A leg of a small drone is a carbon tube, 4 mm outside with a 0.5 mm wall, cut square and leaning 10 degrees from upright. It should stand on a soft foam pad, 17 mm square and 8 mm thick, with an 8 mm hole through its middle. Design the piece between them. The tube's axis meets the piece's top above the middle of the pad and leans toward one of the pad's corners. When someone presses the machine down, each leg carries 25 N, and the pad mustn't be crushed flat. Both neighbours can be glued. Indoor floors; eight pieces a year.

Bare, the tube's end is a ring of π x 3.5 x 0.5 = 5.5 mm², and 25 N on it would punch into foam. A plate as large as the pad spreads the same load over about 240 mm², or 0.1 MPa.

- **Plate:** 17 mm square and 1.5 mm thick, glued to the foam.
- **Boss:** 8 mm in diameter, it drops 4 mm into the pad's hole. It centres the piece, and it meets the floor once the foam is squeezed to half its height, so the pad is never crushed flat.
- **Socket:** a blind 4.3 mm hole, leaning 10 degrees, takes 4 mm of the tube. It runs down into the boss, so the plate can stay thin, and its closed floor carries the load.

The slanted blind hole and the small number suit sintered PA12. It needs no machining, since glue fills the 0.15 mm a side round the tube.

The model, in CadQuery:

```python
"""Foot shoe. Origin: on the foam. The leg comes in at the middle of its top, leaning toward -x; the boss is a bump stop at half the foam's height."""

from math import cos, radians
import cadquery as cq

ARM_Z = 234
LEAD_IN = 0.4
LEG_SPLAY = 10
LEG_TOP = 6
ROD_D = 4
ROD_PLAY = 0.3
LEG_L = 226
FOOT_W, FOOT_CORNER, SOLE_T = 17, 1, 8
SHOE_T, SHOE_BOSS_D, SHOE_BOSS_H = 1.5, 8, 4  # takes the leg's end and spreads its load over the foam
FOOT_H = SOLE_T + SHOE_T
FOOT_GRIP = LEG_TOP + LEG_L - (ARM_Z - FOOT_H) / cos(radians(LEG_SPLAY))

plate = (
    cq.Workplane("XY")
    .rect(FOOT_W, FOOT_W)
    .extrude(SHOE_T)
    .edges("|Z")
    .fillet(FOOT_CORNER)
    .rotate((0, 0, 0), (0, 0, 1), 45)
)
boss = cq.Workplane("XY").circle(SHOE_BOSS_D / 2).extrude(-SHOE_BOSS_H).edges("<Z").chamfer(LEAD_IN)

# leg socket with its lead-in
socket_r = (ROD_D + ROD_PLAY) / 2
socket = (
    cq.Workplane("XZ")
    .polyline([
        (0, -FOOT_GRIP),
        (socket_r, -FOOT_GRIP),
        (socket_r, socket_r - ROD_D / 2 - LEAD_IN),
        (ROD_D / 2 + 3 * LEAD_IN, 2 * LEAD_IN),
        (0, 2 * LEAD_IN),
    ])
    .close()
    .revolve(360, (0, 0, 0), (0, 1, 0))
    .rotate((0, 0, 0), (0, 1, 0), -LEG_SPLAY)
    .translate((0, 0, SHOE_T))
)

result = plate.union(boss).cut(socket)
```
